This panel closes the back of a wooden gramophone case and carries the bracket for horn and tone arm. Measure heights from the floor of the groove that takes its lower edge; the upper groove's floor is at 119 mm, and both grooves are 10.2 mm wide and 5 mm deep. The case is 286 mm across the outside. At the right-hand corner, seen from inside the case, the side wall's plain end, 10 mm thick, comes to 5 mm from this panel's outer face; at the other, this panel's end goes into the side wall and stops 5 mm short of its outer face. Turned columns are glued over both corners. The bracket's foot, 50 wide and 64 high, is centred at height 73 and held by four M4 bolts, 32 mm apart across and 44 up, with 9 mm washers inside. A push on the horn puts about 15 N m on the foot. 400 a year.

The grooves settle a 10 mm panel, 119 mm high. I use plywood: it stays flat and has no weak grain direction around the bolts. It is sawn 281 mm long, reaching 143 mm from the centre at one end and 138 mm at the other.

The long end has a rebate 10 mm wide and 5 mm deep, cut on the router, which takes the side wall's end and hides it behind a 5 mm lip. The short end is plain and goes into the other wall.

Four 4.5 mm holes at heights 51 and 95 give the M4 bolts a little room. When the horn is pushed backward, the foot tips on its lower edge, 54 mm below the upper bolts. They pull 15,000 / 54 = 280 N together, 140 N each. Under a 9 mm washer that is about 3 MPa, which plywood bears without a backing plate. The panel is painted.

The model, in FreeCAD:

```python
"""Back wall."""

import FreeCAD as App
import Part
from FreeCAD import Vector

PLINTH_TOP = 44
BODY, WALL, GROOVE, REBATE = 143, 10, 5, 5
FRIEZE_Z = 153
WALL_H = FRIEZE_Z - PLINTH_TOP + 2 * GROOVE
BRACKET_FOOT_Z = 112
BRACKET_BOLTS = (32, 44)


def make_wall():
    """Lying with its inner face up; the rebate at +x takes the end of the next wall."""
    wall = Part.makeBox(2 * BODY - REBATE, WALL_H, WALL, Vector(REBATE - BODY, 0, 0))
    rebate = Part.makeBox(WALL, WALL_H, WALL, Vector(BODY - WALL, 0, REBATE))
    return wall.cut(rebate)


WALL_FOOT = PLINTH_TOP - GROOVE

bolt_holes = [
    Part.makeCylinder(2.25, WALL, Vector(x, BRACKET_FOOT_Z - WALL_FOOT + y, 0))
    for x in (-BRACKET_BOLTS[0] / 2, BRACKET_BOLTS[0] / 2)
    for y in (-BRACKET_BOLTS[1] / 2, BRACKET_BOLTS[1] / 2)
]

result = make_wall().cut(bolt_holes)
Part.show(result)
```
